Stacks of rigid buoyancy foam are held down on a subsea vehicle by M10 studs of stainless steel 316. We need the piece that spreads each stud's pull over the foam.

At each stud, from its axis:
- The foam has a 26 mm hole, and its top is flat.
- A stack of disc springs, 28 mm outside, presses down from above with 1.6 kN. It keeps pressing as depth shrinks the foam.
- At two of the studs the piece lies at the bottom of a 90 mm round pocket.

The foam is brittle, so keep the pressure on it under 0.5 MPa, with no sharp edges. Months in sea water, where nobody can reach it. 24 a year.

Pressure on the foam sets the diameter. An 80 mm disc over the 26 mm hole bears on 4,500 mm², so 1.6 kN gives 0.36 MPa if it is shared evenly. It also drops into the 90 mm pocket with 5 mm to spare all round.

The springs press near the middle while the foam pushes back out to the rim, so the disc must be stiff. At 5 mm the bending stress is at most about 65 MPa, at the edge of the stud's hole. That is a third of what stainless 316 stands.

But at 5 mm the disc isn't flat enough to share the load. An even push would bend its rim up by 0.025 mm, while foam of about 1.5 GPa gives only some 0.013 mm. So the pressure crowds round the 26 mm hole. If it falls steadily to nothing at the rim, it is about 0.9 MPa at the hole, which misses the 0.5 MPa limit. The disc must be 10 mm thick. It then bends an eighth as much, about 0.003 mm, which the foam follows, and the pressure stays near 0.36 MPa. The studs stand 6.6 mm past their nuts, so the extra 5 mm fits.

316 matches the stud, so there's no galvanic pair in a place that can't be inspected. The disc is laser cut with an 11 mm hole for the M10 stud. Tumbling takes off the burr that would notch the foam, and passivating restores the cut edge.

The model, in build123d:

```python
"""Float washer."""

from build123d import *

TIE_D = 10
CLEARANCE = {3: 3.4, 4: 4.5, 5: 5.5, 6: 6.6, 8: 9, 10: 11, 12: 13.5, 16: 17.5}
UP, DOWN, AFT, FORE, PORT, STARBOARD = (Vector(v) for v in ((0, 0, 1), (0, 0, -1), (1, 0, 0), (-1, 0, 0), (0, -1, 0), (0, 1, 0)))


def disc(x, y, d):
    return Face(Wire.make_circle(d / 2, Plane((x, y, 0))))


def plate(face, thickness, *openings):
    extrude(face.cut(*openings) if openings else face, thickness, UP)


with BuildPart() as part:
    plate(disc(0, 0, 80), 5, disc(0, 0, CLEARANCE[TIE_D]))

result = part.part
```
